Pool cleaners graze tiles and steps with the corners of their side covers. Each corner needs a soft bumper that can be replaced.

Datum: the centre of the cover's round end, on its inner rim, with y outward. The end has a 29 mm radius at y = 12.5 and widens by 1 degree toward the rim. Its wall is 2.5 mm thick. Three slots, 40 degrees apart, open at the rim and run 7.5 mm deep; they are 2.7 mm wide at the mouth and 2.4 at the floor. The middle one points to the robot's end, 10 degrees below level. The bumper may cover 62 degrees either side of the middle slot.

A wheel flange turns just behind the rim, so nothing may pass y = 0. Seen from the side, stay inside the tread's circle, 46 mm in radius, centred 7 mm farther out and 4 mm lower: the tread must meet a wall first.

One shape for all four corners, please; that makes 80,000 a year.

The bumper must be soft, hold without screws and fit every corner. I mould it in TPE, symmetrical about its middle slot, so that it works either way up.

It covers 122 degrees of the cover's end. The base band is 7.3 mm thick at the rim and 3 mm near the face. Seven ribs, each 6 degrees wide, stand out to a 44 mm radius at the rim. They touch first and fold one by one, which is softer than a solid band of that height. A thicker pad, 20 degrees long, closes each end. All of it stays inside the tread's circle.

Three keys slide into the slots from the rim. Their necks are 2.6 mm wide, so they enter freely and grip toward the floor of each slot. Heads 6 mm wide lie behind the cover's wall and keep the bumper from being pulled off outward. Everything draws along y, in a plain two-plate mould.

The part in build123d (millimetres):

```python
"""Cover nose. The ribbed bumper round a cover's end, about the end's centre; it is the same either way up.
y counts from the robot's middle: the cover's rim, y = 0 in the brief, lies at y = 196.5. The middle key is on +x."""

import math
from build123d import *

DRAFT = 1.0
FACE_Y = 209
COVER_RIM = 196.5
NOSE_R = 29
NOSE_FROM = 52
NOSE_TO = -72
NOSE_KEYS = (30, -10, -50)


def tan(degrees):
    return math.tan(math.radians(degrees))


def box(x0, x1, y0, y1, z0, z1):
    with BuildPart() as p:
        with Locations(((x0 + x1) / 2, (y0 + y1) / 2, (z0 + z1) / 2)):
            Box(abs(x1 - x0), abs(y1 - y0), abs(z1 - z0))
    return p.solid()


half, y0, y1 = (NOSE_FROM - NOSE_TO) / 2 - 1, COVER_RIM, FACE_Y - 1
seat = [(NOSE_R + (FACE_Y - y) * tan(DRAFT), y) for y in (y1, y0)]

def band(r0, r1, start, end):
    section = Face(Wire.make_polygon([(r, y, 0) for r, y in (*seat, (r0, y0), (r1, y1))]))
    return Rot(0, start, 0) * Solid.revolve(section, end - start, Axis.Y)

with BuildPart() as p:
    add(band(NOSE_R + 7.5, NOSE_R + 3, -half, half))
    add([band(NOSE_R + 11, NOSE_R + 4.5, a, a + 20) for a in (-half, half - 20)])
    add([band(NOSE_R + 15, NOSE_R + 7, a - 3, a + 3) for a in range(-33, 34, 11)])
    for a in NOSE_KEYS:
        turn = Rot(0, a - NOSE_KEYS[1], 0)
        add([turn * box(NOSE_R - 3, NOSE_R + 1, y0, FACE_Y - 5, -1.3, 1.3), turn * box(NOSE_R - 4.4, NOSE_R - 2.6, y0, FACE_Y - 5, -3, 3)])

result = p.part
```
